- A coloured side panel for the dummy track of a toy robot.
- Datum: front hub's axis, on the floor of the recess; x toward the rear hub, z outward, mm.
- Recess: 1.8 deep, radius 10.4 about the front hub and 8.1 about the rear hub at x 43.2, joined by tangents.
- Hubs through the panel: 14.2 and 9.8 diameter. From each a 2.9 wide bar runs inward, to x 11.4 and x 33.8.
- Floor: 1.0 thick, with a 16.4 x 15 window centred at x 21.6 and four 5.7 x 3.7 holes at (9.5, ±6.3) and (33.5, ±5.3).
- Load: a finger's 20 N, anywhere, also over the window.
- It must not stand above the recess's rim, nor come off in a child's hands.
- Left and right tracks both need one: 400,000 a year.

Over the window nothing backs the panel, and that sets its thickness. As a strip across the 15 mm opening, 20 N gives 20 × 15/4 = 75 N mm. At 1.3 mm the stress is 75/(16.4 × 1.3²/6) = 16 MPa, well under the yield of ABS. The panel then lies 0.5 mm below the rim, out of reach of a fingernail.

Solvent on its back holds it to the recess's floor. The edge places it while the joint sets: it has 0.1 mm in the recess. The back is therefore flat, without pegs for the floor's four holes. Pegs of 5.4 x 3.4 mm would have 0.15 mm all round and so never touch. Even hollow, with 1 mm walls, they could sink the visible face: such walls are 77% of the panel's 1.3 mm, and about 60% is the usual limit for ABS. The holes stay empty under the panel, and the track's designer can leave them out. A flat panel also fits face down, so the solvent must go on the side without grooves.

The edge leaves 0.1 mm in the recess, and the holes leave 0.15 mm round hubs and bars. Grooves 0.3 mm deep and fourteen small dimples decorate the face. With the 20 N on a groove, 3.2 mm off the middle, the 1.0 mm left there sees 20 × 4.3 × 10.7/15/(16.4 × 1.0²/6) = 22 MPa.

The panel is symmetrical about its long axis, so one mould serves both sides.

CAD program (FreeCAD, mm):

```python
"""Pod panel. z = 0 is the track's inner edge, 10.7 below the recess's floor, on which the panel's back lies."""

import FreeCAD as App
import Part
from FreeCAD import Vector
from math import asin, cos, hypot, radians, sin, tan

PLAY = 0.15
POD_FRONT, POD_BACK, POD_R = (-11.4, 13.4), (31.8, 12.4), (12.2, 9.9)
POD_L = hypot(POD_BACK[0] - POD_FRONT[0], POD_BACK[1] - POD_FRONT[1])
POD_BAND = 1.7
POD_WEB = 9.7
PANEL_T = 1.3
POD_WALL = 1
PANEL_Z = POD_WEB + POD_WALL
HUBS = [(0, 7.1, 3.7, 2.6, 11.4), (POD_L, 4.9, 2.7, POD_L - 1.2, POD_L - 9.4)]  # x, radius, dish, ends of the bar
BAR_W = 2.9
FIELD, DIMPLE_X, DIMPLE_PITCH, DIMPLE_D = [(9.6, 11), (17.2, 2.9), (29.4, 2.9), (34.6, 9.6)], 17.3, 3.7, 1.8
UP = Vector(0, 0, 1)
DOWN = Vector(0, 0, -1)
SIDES = (-1, 1)


def polygon(points, z):
    corners = [Vector(x, y, z) for x, y in points]
    return Part.Face(Part.makePolygon(corners + corners[:1]))


def pod_outline(z, less=0.0):
    lean = asin((POD_R[0] - POD_R[1]) / POD_L)
    (a, b), (u, v) = (r - less for r in POD_R), (sin(lean), cos(lean))
    front = [Vector(a * u, a * v, z), Vector(-a, 0, z), Vector(a * u, -a * v, z)]
    back = [Vector(POD_L + b * u, -b * v, z), Vector(POD_L + b, 0, z), Vector(POD_L + b * u, b * v, z)]
    return Part.Wire([
        Part.Arc(*front).toShape(),
        Part.LineSegment(front[2], back[0]).toShape(),
        Part.Arc(*back).toShape(),
        Part.LineSegment(back[2], front[0]).toShape(),
    ])


def hub_bar(z, start, end, more=0.0):
    r = BAR_W / 2 + more
    x0, x1 = min(start, end) - more + r, max(start, end) + more - r
    return Part.Face(Part.Wire([
        Part.LineSegment(Vector(x0, -r, z), Vector(x1, -r, z)).toShape(),
        Part.Arc(Vector(x1, -r, z), Vector(x1 + r, 0, z), Vector(x1, r, z)).toShape(),
        Part.LineSegment(Vector(x1, r, z), Vector(x0, r, z)).toShape(),
        Part.Arc(Vector(x0, r, z), Vector(x0 - r, 0, z), Vector(x0, -r, z)).toShape(),
    ]))


top = PANEL_Z + PANEL_T
less = POD_BAND + 0.2
panel = Part.makeLoft([pod_outline(PANEL_Z, less), pod_outline(top, less + PANEL_T * tan(radians(2)))], True, True)
for x, radius, dish, start, end in HUBS:
    panel = panel.cut(Part.makeCylinder(radius + PLAY, PANEL_T, Vector(x, 0, PANEL_Z)))
    panel = panel.cut(hub_bar(PANEL_Z, start, end, PLAY).extrude(UP * PANEL_T))
for s in SIDES:
    field = polygon([(x, s * y) for x, y in FIELD], top).extrude(DOWN * 0.3)
    inner = polygon([(FIELD[0][0] + 0.3, s * 11.5), (FIELD[1][0] + 0.25, s * 3.45), (FIELD[2][0] - 0.25, s * 3.45), (FIELD[3][0] - 0.3, s * 10.1)], top).extrude(DOWN * 0.3)
    panel = panel.cut(field.cut(inner))
    dimples = [(DIMPLE_X + k * DIMPLE_PITCH, 7.6 - 0.2 * k) for k in range(4)] + [(DIMPLE_X + (k + 0.5) * DIMPLE_PITCH, 4.9) for k in range(3)]
    for x, y in dimples:
        panel = panel.cut(Part.makeCone(DIMPLE_D / 2, DIMPLE_D / 2 - 0.4 * tan(radians(40)), 0.4, Vector(x, s * y, top), DOWN))

result = panel.removeSplitter()
Part.show(result)
```
